A cargo basket comes in two halves that clamp onto a beam running fore and aft under the split between them. Each half needs a rail to sit on the beam and grip its side: 24,000 a year.

Measure out from the split, down from the floor frame's underside, and along from the rail's middle. The beam is 50 mm square, centred on the split. It has cross holes for M12 bolts at mid-height, at -193, 0 and +193 mm. The floor frame is 544 mm long fore and aft, and a 20 mm wide floor rib runs above the rail, from 0.5 to 20.5 mm out.

Two sloping braces, 20 mm square, butt on the rail's outer side 262 mm either side of the middle. They lie between 27 and 47 mm down, and each pushes inward with 0.83 kN.

The half brings 1,115 N of cargo. The rail is welded to frame, rib and braces, and lives outdoors.

One shape can sit on the beam and grip its side: an angle. The 25 mm flange lies between the rib and the beam's top, so cargo weight passes straight down and doesn't hang on the bolts. The 50 mm web lies against the beam's side and reaches 3 mm below the braces, which leaves a ledge for their welds. The braces push the web against the beam, which backs it up.

I take 50 x 25 x 2.5 mm in mild steel S235, sawn to 544 mm so that it reaches under both legs of the frame. The flange stops 2.5 mm short of the split, so the two halves' rails can't meet before they grip the beam.

Three 13 mm holes at 193 mm pitch take the M12 bolts with 1 mm of play. They sit 27.5 mm below the flange's top, which is the beam's mid-height. Saw and drill jig make it.

The part in CadQuery (millimetres):

```python
"""Centre rail.

x runs inward from the web's outer face, which lies 27.5 mm out from the split;
y runs down from the floor frame's underside, z along from the rail's middle.
"""

import cadquery as cq

WIDTH = 544
ANGLE_WEB = 50
ANGLE_FLANGE, ANGLE_T = 25, 2.5  # the flange lies on the beam and passes the cargo's weight straight to it
BEAM = 50
BEAM_BOLT_PITCH = 193
BEAM_BOLT_HOLE = 13
ANGLE_HOLES = [(i * BEAM_BOLT_PITCH, BEAM_BOLT_HOLE) for i in (-1, 0, 1)]

rail = (
    cq.Workplane("XY")
    .polyline([
        (0, 0),
        (ANGLE_FLANGE, 0),
        (ANGLE_FLANGE, ANGLE_T),
        (ANGLE_T, ANGLE_T),
        (ANGLE_T, ANGLE_WEB),
        (0, ANGLE_WEB),
    ])
    .close()
    .extrude(WIDTH / 2, both=True)
)
for z, d in ANGLE_HOLES:
    rail = rail.cut(
        cq.Workplane("YZ").center(ANGLE_T + BEAM / 2, z).circle(d / 2).extrude(ANGLE_T, both=True)
    )

result = rail
```
